- Left and right walls of a drip tray under a wafer dryer; 240 a year, two per machine.
- Positions are from the cabinet's middle, its front plane and the underside of the tray's floor.
- The outer face is flush with the cabinet, 200 mm from the middle.
- The welded steel frame is lowered into the tray. Its outer face lies nominally 190 mm from the middle, and welding makes that vary.
- Floor: polypropylene, 10 mm thick, with its edge 197 mm from the middle.
- Front and rear walls: polypropylene. The faces that take this wall's ends lie 7 mm and 653 mm behind the front plane; a step in each, 194 mm from the middle, locates its inner face.
- The cabinet's side panel starts 52.5 mm up.
- The tray must hold spilled water until it drains. The wall carries no machine weight.

Room for the frame decides the thickness. Only 10 mm lies between the cabinet's outer face and the frame, so a 10 mm wall would touch it. At 6 mm the wall leaves 4 mm for a frame that welding has pulled out of true.

Polypropylene suits a wet tray and welds to the floor and end walls. The wall is routed from sheet, 646 mm long to fill the space between the end walls, and 52 mm high, 0.5 mm below the side panel.

Along the inner foot runs a rebate 10 mm high and 3 mm deep. The floor's edge enters it, so the wall sits on the floor at the right height while it is welded. 3 mm of plastic covers the floor's edge outside.

The rebate runs the full length and both ends are plain, so the same part serves left and right.

The part in FreeCAD (millimetres):

```python
"""Plinth side. x runs along the wall from the middle of its length, y up from its foot, and z outward; the outer face is z = 0."""

import FreeCAD as App
import Part
from FreeCAD import Vector

DEPTH = 660
SKIN = 10
FOOT_H = 3
PLINTH_TOP = 55
LAP = 3  # the rebates that locate the polypropylene panels for welding
PLINTH_H = PLINTH_TOP - FOOT_H
PLINTH_WALL = 6


def block(xs, ys, zs):
    size = [abs(b - a) for a, b in (xs, ys, zs)]
    return Part.makeBox(*size, Vector(min(xs), min(ys), min(zs)))


end = DEPTH / 2 - SKIN + LAP
piece = block((-end, end), (0, PLINTH_H), (-PLINTH_WALL, 0))
piece = piece.cut(block((-end, end), (0, SKIN), (-PLINTH_WALL, LAP - PLINTH_WALL)))

result = piece.removeSplitter()
Part.show(result)
```
